- Thumb button on the plunger of a small laboratory syringe: pushed with up to 20 N, pulled back by two fingertips with under 1 N.
- Datum: the rear face of the syringe's finger flange, with the plunger home.
- The plunger is a 0.7 mm steel wire on the axis. Its square rear end lies 13.5 mm behind the datum and is to be cemented in, with about 0.05 mm of cement all round.
- Keep at least 10 mm clear between flange and button for the fingertips.
- On the bench the syringe rests on a flange flat 4 mm from the axis, and the button must not lift it.
- Wiped with acetone and ethanol.
- 20,000 a year.

The push is the real load, so the wire bottoms in a blind hole and steel carries the 20 N. The cement sees only the pull.

The hole is 0.8 mm, a stock drill, and 3.2 mm deep, which leaves 10.3 mm to the flange. It bonds π × 0.7 × 3.2 = 7 mm², ample for 1 N. Its mouth is countersunk to 1.3 mm to lead the wire in and catch surplus cement.

A disc thick enough for that hole would be needless weight on a thin wire. So the disc is 2.2 mm thick, with a 2.4 mm boss standing 2.5 mm in front of it, and 1.5 mm of steel remains under the thumb. At 7 mm across, the disc stays off the bench and gives the fingertips a 2.3 mm ledge to pull on.

It is 303 bar, turned with boss and hole in one chucking so that the wire runs true. The thumb edge is chamfered 0.3 mm.

The part in build123d (millimetres):

```python
"""Button: z = 0 is the thumb face, 15 mm behind the datum, and z points forward to the flange."""

from build123d import *

BUTTON_D, BUTTON_T, BUTTON_EDGE = 7, 2.2, 0.3
BOSS_D, BOSS_L, BOSS_EDGE, BOSS_ROOT = 2.4, 2.5, 0.1, 0.2
BUTTON_HOLE, BUTTON_MOUTH, BUTTON_HOLE_DEPTH = 0.8, 1.3, 3.2
BUTTON_L = BUTTON_T + BOSS_L
ON_END = (Align.CENTER, Align.CENTER, Align.MIN)

with BuildPart() as button:
    Cylinder(BUTTON_D / 2, BUTTON_T, align=ON_END)
    chamfer(button.edges().sort_by(Axis.Z)[0], BUTTON_EDGE)
    Cylinder(BOSS_D / 2, BUTTON_L, align=ON_END)
    chamfer(button.edges().sort_by(Axis.Z)[-1], BOSS_EDGE)
    fillet(button.faces().filter_by(Plane.XY).sort_by(Axis.Z)[1].inner_wires()[0].edges(), BOSS_ROOT)
    with Locations((0, 0, BUTTON_L)):
        CounterSinkHole(BUTTON_HOLE / 2, BUTTON_MOUTH / 2, BUTTON_HOLE_DEPTH, counter_sink_angle=90)

result = button.part
```
